Background: a test track for a warehouse vehicle has two rails on a hall floor. Ties, 900 mm apart, hold them at their gauge and fix them to the floor.

- Each rail has a foot 50 mm wide, from 432 to 482 mm either side of the track's middle. Its underside lies 25 mm above the floor.
- M6 bolts go through the feet at ±464 mm, with their nuts on top of the foot.
- The vehicle's guide rollers have 1.5 mm of play a side, so the gauge must be set by this part without measuring.
- A wheel brings 280 N, on average, down on each rail.
- A vehicle caught at the track's end pushes the whole track along with 5 kN, shared by three ties.
- Floor anchors are M10, placed between the rails.
- The vehicle hangs to 34 mm above the floor close to the rails, and to 42 mm from 305 to 360 mm either side of the track's middle.
- Make 1,500 a year.

The rails need a support 25 mm high with room for bolt heads beneath. A channel with its open side down gives both: laser cut from 1.5 mm galvanised steel and folded twice, 50 mm wide and 964 mm long, flush with the outer edges of the rail feet.

Its two legs stand on the floor right under the rails, so the 280 N of a wheel goes straight down and the tie isn't bent between the rails. The inside is 23.5 mm high, and the M6 heads lie there out of the way.

All holes are cut in one flat blank. The two 6.6 mm holes at ±464 mm therefore set the gauge as the rails are bolted on.

Two 11 mm holes at ±321 mm take the anchors. Each sees 5,000 / 6 = 833 N from a caught vehicle. At 40 N m an M10 anchor pulls with about 40 / (0.2 × 0.01) = 20,000 N, and the 1.5 mm top alone, hollow beneath, would dent at some 2,000 N. So two loose sleeves go with each tie, one round each anchor under the top: 30 mm round steel, drilled 12 mm and cut 23.5 mm long. They are stood over the anchors' holes in the floor before the tie comes down, as the M6 heads bar their way in from its ends. Each presses on the floor with 20,000 / 594 = 34 N/mm², which concrete bears on so small a spot; a thin tube would crush it. Washer and nut reach 25 + 2 + 8.4 = 35.4 mm above the floor, under the vehicle's 42 mm there. A stud that ends higher than 39 mm must be cut off. The zinc is on the sheet already, so nothing follows the folding.

CAD program (FreeCAD, mm):

```python
"""Cross tie."""

import FreeCAD as App
import Part
from FreeCAD import Vector

RAIL_TOP = 100  # above the floor
RAIL_H = 75
TIE_L = 964
TIE_W = 50
TIE_T = 1.5
TIE_BOLT_X = 464
CLEAR = {2: 2.4, 3: 3.4, 4: 4.5, 5: 5.5, 6: 6.6, 8: 9}
Z = Vector(0, 0, 1)
SIDES = (1, -1)


def rounded_bar(width, height, radius):
    """A bar along X, as long as the tie, with its two long top edges rounded."""
    bar = Part.makeBox(TIE_L, width, height, Vector(-TIE_L / 2, -width / 2, 0))
    edges = [e for e in bar.Edges if e.Length > TIE_L - 1 and e.CenterOfMass.z > height / 2]
    return bar.makeFillet(radius, edges)


def plain(at, along, d, depth):
    return Part.makeCylinder(d / 2, depth, at, along)


high = RAIL_TOP - RAIL_H
outside = rounded_bar(TIE_W, high, 2 * TIE_T)
inside = rounded_bar(TIE_W - 2 * TIE_T, high - TIE_T, TIE_T)
part = outside.cut(inside)
part = part.cut([plain(Vector(s * x, 0, high), -Z, d, TIE_T) for s in SIDES for x, d in ((TIE_BOLT_X, CLEAR[6]), (TIE_L / 3, 11))])  # rail bolts, floor anchors; a loose sleeve round each anchor holds up the top

result = part.removeSplitter()
Part.show(result)
```
